A vending kiosk stands on a welded frame, and this is its corner post. One design must serve all four corners.

- Heights are from the post's foot. The cabinet's top sheet rests on the post at 1,390.8 mm.
- Rails of 40 x 40 mm square tube are welded to it, flush with its foot and its top.
- Cover panels lie flat against two adjoining faces and are held by M5 screws on the face's centre line at 92, 492, 892 and 1,292 mm.
- Brackets are held by M5 screws at 292 and 1,092 mm. Depending on the corner, they use either of those faces or the one opposite the first.
- Panels and brackets come off for service; nobody can hold a nut inside the post.
- Load: at most 1,000 N downward.
- Indoors, occasionally damp. 720 a year.

The rails fix the outside at 40 x 40, so I take the same stock: square S235 tube with a 1.5 mm wall, sawn to 1,390.8 mm. Where three bracket holes lie at one height, about 190 mm² of section remains, so 1,000 N gives about 5 MPa; strength does not ask for a thicker wall.

The wall is too thin to tap, as M5 would find less than two threads. Each screw therefore gets a 7 mm hole for a rivet nut. The holes are countersunk to 9 mm, 1 mm deep, so the nut's head sits flush and the panel lies flat.

Two adjoining faces carry the four panel holes. Three faces carry the two bracket holes. Some holes stay unused at each corner, but one drilling pattern then covers all four and there is no left or right post to mix up. The finished frame is powder coated after welding.

The model, in CadQuery:

```python
"""Post."""

import cadquery as cq

RIGHT = (1, 0, 0)
LEFT = (-1, 0, 0)
BACK = (0, 1, 0)
UP = (0, 0, 1)
RIVET_NUTS, RIVET_SINK = {3: (5, 7.5, 2.5), 5: (7, 10.5, 3), 6: (9, 12.5, 4.5)}, 1  # countersunk: hole, length as set, start of the thread
DOOR_Z = 140
DOOR_GAP = 2
SKIN_T = 1.2
CAP_TOP = 1530
TUBE, TUBE_WALL, TUBE_R = 40, 1.5, 4  # its screws go into rivet nuts
CHANNEL_WALL = 4
FRAME_Z = DOOR_Z - DOOR_GAP
FRAME_TOP = CAP_TOP - SKIN_T
POST_L = FRAME_TOP - FRAME_Z
PANEL_SCREW_Z = (230, 630, 1030, 1430)
LUG_Z = (430, 1230)


def slab(w, h, z0, z1, r):
    return cq.Workplane("XY", origin=(0, 0, z0)).rect(w, h).extrude(z1 - z0).edges("|Z").fillet(r)


HALF = TUBE / 2


def frame_tube(length):
    inside = slab(TUBE - 2 * TUBE_WALL, TUBE - 2 * TUBE_WALL, 0, length, TUBE_R - TUBE_WALL)
    return slab(TUBE, TUBE, 0, length, TUBE_R).cut(inside)


def wall_holes(tube, d, way, spots):
    """Seats for rivet nuts in one wall of a tube, at those distances along it."""
    hole = RIVET_NUTS[d][0]
    wall = cq.Plane(origin=tuple(HALF * c for c in way), xDir=UP, normal=way)
    return (
        tube.copyWorkplane(cq.Workplane(wall))
        .pushPoints([(z, 0) for z in spots])
        .cskHole(hole, hole + 2 * RIVET_SINK, 90, depth=CHANNEL_WALL + 1)
    )


def make_post():
    post = frame_tube(POST_L)
    for way in (RIGHT, BACK):
        post = wall_holes(post, 5, way, [z - FRAME_Z for z in PANEL_SCREW_Z])
    for way in (RIGHT, BACK, LEFT):
        post = wall_holes(post, 5, way, [z - FRAME_Z for z in LUG_Z])
    return post


result = make_post()
```
